The removable rear shell of a firefighting robot needs a back wall. In mm, x runs to the robot's right from its centreline and z up from the floor.

- Meets the deck at z 616 between x ±316, corner panels from there to (±369, 514), and side panels at x ±369 down to z 342.
- Closes the back of a camera tower on the deck. The tower's edges run from (-289, 616) to (-237, 916) and along x -102; its cap lies at z 916.
- Two hose inlets stay on the hull and stick out through the wall, splaying outward. Over the first 35 behind it they lie within x ±115; they reach up to z 307. The shell must come off by moving 35 back, 80 up, then away over them.
- A fixed cover, 280 wide, closes the area round the inlets up to z 257.
- A rear-view camera with an M20 thread sits at (-158, 776).
- Heat, spray and knocks from hose couplings. 120 a year.

All the joints lie in one plane, so wall and tower back can be a single flat piece. I laser cut it from 2 mm S235, with no seam across the foot of the tower, and powder coat it after welding.

The inlets decide the lower edge. A closed hole would trap the shell on the couplings, so the opening is the upper half of a 250 mm wide slot with 72 mm radii, open at the bottom. Its top at z 330 clears the inlets by 23 mm.

Two legs, 15 mm wide at the foot, close the shell beside the inlets. They end at z 259, 2 mm above the fixed cover. Raised by 80 mm they stand at z 339, 32 mm above the inlets, and the shell can be drawn away. The camera's hole is 20.4 mm.

CAD program (build123d, mm):

```python
"""Rear panel."""

from build123d import *

SKIN = 2
TAIL_X = 369
STEP_Z = 616
SKIRT_Z = 342
STEP_TOP = STEP_Z + SKIN
SEAM_GAP = 2
TAIL_EDGE_X = 316
TAIL_CORNER_Z = 514
TOWER_X = (-306, -254, -102)
TOWER_CHAMFER = 17
TOWER_Z = 916
INLET_X = 138
INLET_WINDOW = (250, 144)
INLET_SEAM_Z = 258  # the inlet housing stays on the hull: the rear panel parts from its face beside the window, at half height
REAR_CAMERA = (-158, 776)


def polygon(*points):
    """A flat face through these corners; a third number rounds that corner."""
    face = Face(Wire.make_polygon([p[:2] for p in points]))
    for p in points:
        if len(p) > 2:
            face = face.fillet_2d(p[2], [face.vertices().sort_by_distance((*p[:2], 0))[0]])
    return face if face.normal_at().Z > 0 else -face


def flip(point):
    return -point[0], *point[1:]


SMALL_CAMERA_D = 20


def tower_x(z):
    """The tower's leaning left wall."""
    return TOWER_X[0] + (TOWER_X[1] - TOWER_X[0]) * (z - STEP_TOP) / (TOWER_Z - STEP_TOP)


right = [(INLET_X + SKIN, INLET_SEAM_Z + SEAM_GAP / 2), (INLET_X + SKIN, SKIRT_Z, 4), (TAIL_X, SKIRT_Z), (TAIL_X, TAIL_CORNER_Z), (TAIL_EDGE_X, STEP_Z)]
tower = [(TOWER_X[2], STEP_Z), (TOWER_X[2], TOWER_Z), (TOWER_X[1] + TOWER_CHAMFER, TOWER_Z), (tower_x(STEP_Z) + TOWER_CHAMFER, STEP_Z)]
with BuildPart() as part:
    with BuildSketch(Plane.XZ):
        add(polygon(*right, *tower, *map(flip, reversed(right))))
        with Locations((0, INLET_SEAM_Z)):
            SlotOverall(*INLET_WINDOW, mode=Mode.SUBTRACT)
        with Locations(REAR_CAMERA):
            Circle(SMALL_CAMERA_D / 2 + 0.2, mode=Mode.SUBTRACT)
    extrude(amount=-SKIN)

result = part.part
```
